- Double-acting piston for a gripper's air cylinder, bore 8.7 mm before a hard, lapped coat that closes it by 0.025 mm, 6.5 bar.
- Datum: the cover's inner face, with the piston at its upper end. Distances run down the axis, and the stroke is 2.9 mm down.
- Nothing may touch the cover.
- A 1 mm airway enters at 1.0 mm and must feed the upper chamber.
- A return spring, 6.5 mm inside and 7.9 mm outside, pushes up with 11 to 15 N; its upper end is at 6.6 mm.
- The rod's end face is at 10.0 mm: 3.45 mm diameter, tapered to 3.13 mm over the last 0.6 mm, with an M2.5 stud rising 4.6 mm from it. The piston is fitted after the rod, from the cover end, with the rod held.
- A fixed stop, 6.2 mm across, lies at 14.6 mm.
- It carries a quad ring 5.28 × 1.78 and, near its top, a ring magnet 7.5 × 4 × 2 for outside switches.
- 1,500 a year.

Brass runs on the coated bore without galling and does not screen the magnet. Lands, seal groove, hub, socket and thread are turned in one chucking, so the rod sits true to the bore.

The magnet is bonded round a 3.9 mm boss on the crown, away from the spring's load. It is narrower than the bore, so air from the upper port spreads round it. The groove, 5.5 mm at its root, squeezes the quad ring about 11 %. Below it a 1.6 mm land guides the piston, and its shoulder takes the spring. The 6.2 mm hub centres the spring and ends at 11.7 mm, where the 2.9 mm stroke brings it to the stop.

A reamed socket 1.7 mm deep centres the rod. The piston has to be turned from above, so the crown has a socket for a 2 mm key. The M2.5 thread ends blind, with 0.8 mm of brass below the key socket: a through hole would join the two chambers.

The part in CadQuery (millimetres):

```python
"""Piston. Origin: the centre of the crown, 0.2 below the cover's inner face; z points up.

Names that end in _AT are depths below the cylinder's mouth, which lies 7.2 above that face.
"""

from math import cos, radians, tan
import cadquery as cq

BREAK = 0.2
HOLE_BREAK = 0.1
M2_5, M3 = 2.5, 3
PITCH = {M2_5: 0.45, M3: 0.5}
DRILL_POINT = 140
BORE_D, BORE_AT = 8.7, 24
PIVOT_X = 8.2
CLOSED, OPEN = 5, 15  # degrees each way from parallel
LEVER = PIVOT_X
STROKE = 2 * LEVER * tan(radians((OPEN + CLOSED) / 2))
PISTON_AT, PISTON_D = 7.4, BORE_D - 0.08
MAGNET_BORE = 4
MAGNET_T = 2
CROWN_D = MAGNET_BORE - 0.1  # the magnet is bonded on it
KEY_AF, KEY_DEEP, KEY_PILOT_D, KEY_PILOT_DEEP = 2, 1.6, 2.05, 2.1  # socket for a 2 mm hexagon key, ISO 2936
PISTON_GROOVE_D, PISTON_GROOVE_W, PISTON_GROOVE_FROM = 5.5, 2.1, 2.7
HUB_FROM, HUB_D = 6.4, 6.2  # the long land guides the piston, and the spring bears on its shoulder
SOCKET_DEEP = 1.7  # centres the piston on the rod
PISTON_THREAD, PISTON_DRILL = 5.8, 6.5  # M2.5, from the socket's floor
ROD_BORE = 3.5  # the rod's socket, reamed
WASHER_T = 0.7
COLLAR_H = 1.5
SPRING_AT = BORE_AT - WASHER_T
PISTON_L = SPRING_AT - COLLAR_H - STROKE - PISTON_AT


def tap_drill(thread):
    return thread - PITCH[thread]


def point_length(diameter):
    return diameter / 2 / tan(radians(DRILL_POINT / 2))


def half_section(points):
    """The half section (radius, z) of a round feature."""
    return cq.Workplane("XZ").polyline(points).close()


def tapped_hole(thread, thread_deep, drill_deep):
    """A blind tapped hole with its countersink and drill point, pointing down from the origin."""
    core = tap_drill(thread) / 2
    return half_section([
        (0, 0), (thread / 2 + HOLE_BREAK, 0), (thread / 2, -HOLE_BREAK), (thread / 2, -thread_deep), (core, -thread_deep),
        (core, -drill_deep), (0, -drill_deep - point_length(2 * core))]).revolve(360, (0, 0, 0), (0, 1, 0))


crown, land, root, hub, groove_end = CROWN_D / 2, PISTON_D / 2, PISTON_GROOVE_D / 2, HUB_D / 2, PISTON_GROOVE_FROM + PISTON_GROOVE_W
thread = tapped_hole(M2_5, PISTON_THREAD, PISTON_DRILL)
piston = half_section([
    (0, 0), (crown - BREAK, 0), (crown, -BREAK), (crown, -MAGNET_T), (land - BREAK, -MAGNET_T), (land, -MAGNET_T - BREAK),
    (land, -PISTON_GROOVE_FROM), (root, -PISTON_GROOVE_FROM), (root, -groove_end), (land, -groove_end), (land, BREAK - HUB_FROM), (land - BREAK, -HUB_FROM),
    (hub, -HUB_FROM), (hub, BREAK - PISTON_L), (hub - BREAK, -PISTON_L), (0, -PISTON_L)]).revolve(360, (0, 0, 0), (0, 1, 0))

# Key socket in the crown
top = cq.Workplane("XY")
piston = (
    piston.copyWorkplane(top)
    .cskHole(KEY_PILOT_D, KEY_PILOT_D + 2 * BREAK, 90, KEY_PILOT_DEEP)
    .copyWorkplane(top)
    .polygon(6, KEY_AF / cos(radians(30)))
    .cutBlind(-KEY_DEEP)
)

# Socket and blind thread for the rod
hub_end = cq.Workplane(cq.Plane(origin=(0, 0, -PISTON_L), xDir=(1, 0, 0), normal=(0, 0, -1)))
piston = (
    piston.copyWorkplane(hub_end)
    .cskHole(ROD_BORE, ROD_BORE + 2 * BREAK, 90, SOCKET_DEEP)
    .cut(thread.rotate((0, 0, 0), (1, 0, 0), 180).translate((0, 0, SOCKET_DEEP - PISTON_L)))
)

result = piston
```
